Each leg of a passenger drone folds into a well between two cross frames, whose facing sides are 149 mm apart. The leg's plane is skewed 2.5° to the frames, so a jack force of up to 43 kN also racks them fore and aft with 1.9 kN. Design the piece that stiffens the frames against this, from the leg's pin past the jack's pin to the longeron.

Measured outboard from the aircraft's middle and up from the ground, the leg's pin is at 350 and 935 with a 40 mm tube round it. The jack's pin is at 55 and 1,975 with a 44 mm eye. The longeron's flat underside is at 2,125, from 230 to 255 outboard. The folded toe reaches up to 165 and 2,088 and must stay free. So must the cables that run through both frames, in bushes with a 49 mm flange at 130 and 2,115. A mirrored piece meets this one at the middle. Frames and longeron are weldable aluminium; 96 pieces are needed a year.

A plate between the frames works as a shear web, with the frames as its chords. It can't run straight from pin to longeron, because the jack and the folded toe are in the way. So one strip, 149 mm wide, is bent three times. It lies flat under the longeron, slopes at 37° to the middle about 14 mm above the toe and 3.5 mm below the cables' bushes, drops past the jack's eye, and runs down and outboard, 16.5° off the vertical, to end beside the leg's pin.

The shear is 1,900 / (149 x 0.8) = 16 MPa, about where a 0.8 mm sheet with welded edges starts to buckle. At 0.6 mm it would carry 21 MPa and buckle near 9. The sheet is 5052-H32, which bends to the 2 mm inner radius and can be welded along both frames. It is laser-cut and folded on a brake, with no tool of its own.

CAD program (build123d, mm):

```python
"""Well partition. The shear web between a well's two frames: it ties the leg's pin to the jack's, and both to the lower longeron."""

import math
from collections import namedtuple
from build123d import *

Path = namedtuple("Path", "start heading moves")  # moves: a straight length, or (radius, degrees to the left)
SHEAR_SKIN = 0.8  # the sheet's thickness
SLOT_WIDE = 149
TUBE = 25
GIRDER_Z = (2137.5, 2327.5)
PARTITION_LAND, PARTITION_UPRIGHT, PARTITION_LEG, PARTITION_BEND = (190, 265), 25, 1090, 2
PARTITION_FALL = 37
PARTITION_SPLAY = 16.5


def sin(degrees):
    return math.sin(math.radians(degrees))


def cos(degrees):
    return math.cos(math.radians(degrees))


def tan(degrees):
    return math.tan(math.radians(degrees))


def trace(path, offset=0.0):
    """The lines and arcs of a path, moved to its left by offset."""
    at, heading, edges = Vector(path.start), path.heading, []
    for move in path.moves:
        along, left = Vector(cos(heading), sin(heading)), Vector(-sin(heading), cos(heading))
        if isinstance(move, tuple):
            radius, turn = move
            centre = at + left * math.copysign(radius, turn)
            edges.append(Edge.make_three_point_arc(*(centre + (at + left * offset - centre).rotate(Axis.Z, turn * k / 2) for k in range(3))))
            at, heading = centre + (at - centre).rotate(Axis.Z, turn), heading + turn
        else:
            edges.append(Edge.make_line(at + left * offset, at + left * offset + along * move))
            at += along * move
    return edges


def band(path, one, other):
    """The strip between two offsets of a path."""
    a, b = trace(path, one), trace(path, other)
    return upward(Face(Wire([*a, Edge.make_line(a[-1] @ 1, b[-1] @ 1), *b[::-1], Edge.make_line(b[0] @ 0, a[0] @ 0)])))


def upward(face):
    return face if face.normal_at().Z > 0 else -face


def bend(path, wall, wide):
    """Adds a bent sheet: the wall lies to the right of the path."""
    extrude(band(path, 0, -wall), wide / 2, both=True)


def partition_path():
    """From under a lower longeron over the folded foot to the middle, down behind the jack's pin, and out to the leg's; x outboard, y up."""
    turns, (inner, outer) = (PARTITION_FALL, 90 - PARTITION_FALL, PARTITION_SPLAY), PARTITION_LAND
    first, second = (PARTITION_BEND * tan(angle / 2) for angle in turns[:2])
    straights = (inner - SHEAR_SKIN) / cos(PARTITION_FALL) - first - second, PARTITION_UPRIGHT, PARTITION_LEG
    moves = [move for angle, straight in zip(turns, straights) for move in ((PARTITION_BEND, angle), straight)]
    return Path((outer, GIRDER_Z[0] - TUBE / 2 - SHEAR_SKIN), 180, (outer - inner - first, *moves))


PARTITION = partition_path()

with BuildPart() as part:
    bend(PARTITION, SHEAR_SKIN, SLOT_WIDE)

result = part.part
```
